A small carriage on a vehicle lift's top rail turns and latches about this part. Positions are from its middle. A connector 50 mm wide sits in the centre. Two wheels with 25 mm long bushes are centred 39 mm to each side, and two 10 mm latch plates lie between 53 and 63 mm out. All have 35 mm holes. When the latch holds, the chains pull the connector along the rail with 61 kN. Each plate pulls back with 73 kN at 65 degrees below the rail's direction, and each wheel pushes up with about 66 kN. While the lift moves, the wheels turn under little load. The plates must stay on but swing freely. One per lift, 400 a year.

Bending in the latched state sets the size. Upward, 66 kN x 19 mm between plate and wheel is 1.25 kNm; along the rail, 31 kN a side gives about 1.4 kNm at the middle. Together that is 1.9 kNm, or about 450 MPa in a 34.9 mm shaft. I use 42CrMo4 toughened to 30 HRC, which carries that with a fair margin.

The shaft is one plain diameter, ground centreless, 0.1 mm under its holes. Snap rings hold the plates on without clamping them. Their grooves begin 63.3 mm from the middle, 0.3 mm outside the plates, so the sharp groove corners lie beyond all the bending. Each end runs 5 mm past its groove, which makes the axle 139.8 mm long, and has a 1 mm chamfer. It is blackened, as paint would fill the fits.

The model, in FreeCAD:

```python
"""Axle."""

import FreeCAD as App
import Part
from FreeCAD import Vector

PLATE = 10
PLAY = 0.1
AXLE_D = 35
EAR_GAP = 106
RING_GROOVES = {25: (23.9, 1.3), 35: (33, 1.6)}  # DIN 471: shaft, groove diameter and width
PIN_END, END_FLOAT = 5, 0.3  # a pin beyond its groove; play under each snap ring


def groove(radius, start, width, beyond):
    """A groove's ring, from its floor's radius to a radius beyond the surface."""
    base = Vector(0, 0, start)
    return Part.makeCylinder(beyond, width, base).cut(Part.makeCylinder(radius, width, base))


AXLE_GRIP = EAR_GAP + 2 * PLATE
size = AXLE_D
grip = AXLE_GRIP

floor, width = RING_GROOVES[size]
radius, start = (size - PLAY) / 2, grip / 2 + END_FLOAT
end = start + width + PIN_END
pin = Part.makeCylinder(radius, 2 * end, Vector(0, 0, -end))
rims = [edge for edge in pin.Edges if isinstance(edge.Curve, Part.Circle)]
pin = pin.makeChamfer(1, rims)
pin = pin.cut(groove(floor / 2, start, width, size))
pin = pin.cut(groove(floor / 2, -start - width, width, size))

result = pin
Part.show(result)
```
